To reach the cables of a switchgear panel, a person lifts a steel cover of about 16 kg upward by 21 mm and then carries it away. The handle for this sits on the cover's painted front. Datum: cover's front face, midway between the two fixing holes; x right, y up, z toward the person, mm.

- Fixing holes Ø5.3 at x±162.5, y0, in 2 mm sheet, reached from behind.
- Room on the flat face: x±318, from a door at y−112 to a rating plate at y46; at most 93 proud.
- Both hands grip side by side, with the fingers entering from below.
- Finger nails must not scratch the paint.
- Load: 300 N upward, about twice the cover's weight, for a jerk.
- Indoor use.
- Yearly need: 600.

Both hands go under one long hood, 385 mm wide and 34 mm proud. Its finger opening is 293 mm wide and 28 mm deep, which takes two hands of about 100 mm each.

The handle is moulded in nylon, glass-filled for stiffness over the long span. The hood is hollow with 3 mm walls, since a solid block 34 mm deep would cool slowly and sink. The outside has 3° of draft, so that it leaves the mould.

Below the opening an apron, 3 mm thick and 15 mm high, lies on the cover, so that nails meet plastic on the way in. Further up the hood is open at the back, and nails would scratch a strip of paint 28 mm high; the hood would hide the scratches, but the need would be missed. So a clear self-adhesive polyester film, 305 × 33 mm and 0.2 mm thick, is stuck on the cover there before the handle is screwed on. Its middle is at x0, y−5, set within 1 mm by a template on the two fixing holes. It reaches 1.5 mm under the hood's upper wall, 3.5 mm under the apron and, at both ends, under the ribs beside the opening, so that nails cannot lift its edges. The handle's ends stand up to 0.2 mm off the paint. The film is a piece of its own, and the model still lacks it: it shows the handle alone. The apron joins the hood at its two ends.

Near each end a Ø9 boss stands over the fixing hole. Its core tapers from 4 to about 3.6 mm for a 4.8 mm tapping screw from behind. Lifting 20 mm in front of the cover pulls each screw with about 300 × 20/13/2 = 230 N.

The model, in build123d:

```python
"""Wide cover handle. It lies in XY as seen from the front, with the origin at the middle of its upper edge; the fingers go in from below."""

from build123d import *

WIDE = 750
NARROW = 500
HANDLE_L = {WIDE: 385, NARROW: 282}
HANDLE_H = 46
HANDLE_D = 34
HANDLE_HOOD, HANDLE_GRIP, HANDLE_SCREW, HANDLE_WALL, HANDLE_DRAFT = 31, 46, (30, 13), 3, 3  # grip and screws count from the end
CUT = Mode.SUBTRACT


def outline(*corners):
    """A sketch through corners (x, y), or (x, y, radius) where they are rounded."""
    with BuildSketch(mode=Mode.PRIVATE) as shape:
        Polygon(*[corner[:2] for corner in corners], align=None)
        for x, y, *radius in corners:
            if radius:
                fillet(shape.vertices().sort_by_distance((x, y, 0))[0], radius[0])
    return shape.sketch


def oblong(x, y, radius):
    return outline((x[0], y[0], radius), (x[1], y[0], radius), (x[1], y[1], radius), (x[0], y[1], radius))


def prism(sketch, length, plane=Plane.XY, mode=Mode.ADD):
    extrude(plane * sketch, length, dir=plane.z_dir, mode=mode)


def revolved(corners, place=Pos(), mode=Mode.ADD):
    """A body of corners (radius, z) about the place's z axis."""
    revolve(place * (Plane.XZ * outline(*corners)), Axis(place), mode=mode)


def turned(*steps, bore=0, start=0, place=Pos(), mode=Mode.ADD):
    """Steps (diameter, length), or (diameter, length, end diameter) for a cone, up the z axis."""
    corners, z = [(bore / 2, start)], start
    for d, length, *end in steps:
        corners += [(d / 2, z), ((end[0] if end else d) / 2, z + length)]
        z += length
    revolved(list(dict.fromkeys([*corners, (bore / 2, z)])), place, mode)


def discs(points, d, mode=CUT):
    with Locations(*points):
        Circle(d / 2, mode=mode)


def windows(points, size):
    with Locations(*points):
        Rectangle(*size)


def handle_hood(width, inset=0):
    """The hood's outside, or its inside a wall further in."""
    end = HANDLE_L[width] / 2
    right = [(end - 22, -HANDLE_HOOD, 6), (end, -12, 6), (end, 0, 5)]
    plan = outline(*right, *[(-x, *rest) for x, *rest in right[::-1]])
    section = outline((-HANDLE_H, -10), (4, -10), (4, 4), (-19, HANDLE_D, 6), (-HANDLE_H, HANDLE_D))
    with BuildPart(mode=Mode.PRIVATE) as hood:
        extrude(offset(plan, -inset, mode=Mode.PRIVATE) if inset else plan, HANDLE_D + 1, taper=HANDLE_DRAFT)
        prism(offset(section, -inset, mode=Mode.PRIVATE) if inset else section, 2 * end, Plane.YZ.offset(-end), Mode.INTERSECT)
    return hood.part


def handle_envelope(width):
    """The hood, and below it the apron that keeps finger nails off the paint on their way in; behind the hood a film on the cover does."""
    end = HANDLE_L[width] / 2
    right = [(end - HANDLE_GRIP, -HANDLE_H, 3), (end - 35, 1 - HANDLE_HOOD)]
    with BuildPart(mode=Mode.PRIVATE) as envelope:
        extrude(outline(*right, *[(-x, *rest) for x, *rest in right[::-1]]), HANDLE_WALL, taper=HANDLE_DRAFT)
        add(handle_hood(width))
    return envelope.part


width = WIDE

grip, screw = HANDLE_L[width] / 2 - HANDLE_GRIP, HANDLE_L[width] / 2 - HANDLE_SCREW[0]
bosses = [(side * screw, -HANDLE_SCREW[1]) for side in (-1, 1)]
with BuildPart() as hollow:
    add(handle_hood(width, HANDLE_WALL))
    with BuildSketch():
        discs(bosses, 9, Mode.ADD)
        windows([(side * (grip + 4), -HANDLE_HOOD / 2) for side in (-1, 1)], (1.4, HANDLE_HOOD))
        windows([(side * (grip + 4 + screw) / 2, -HANDLE_SCREW[1]) for side in (-1, 1)], (screw - grip - 4, 1.4))
    extrude(amount=HANDLE_D, taper=-0.7, mode=CUT)
    for point in bosses:
        turned((4, HANDLE_D, 3.4), place=Pos(*point))
    add(handle_hood(width, HANDLE_WALL), mode=Mode.INTERSECT)
    extrude(oblong((-grip, grip), (-HANDLE_H, -23), 2), HANDLE_D - HANDLE_WALL, taper=HANDLE_DRAFT)
    add(handle_hood(width), mode=Mode.INTERSECT)
with BuildPart() as handle:
    add(handle_envelope(width))
    add(hollow.part, mode=CUT)

result = handle.part
```
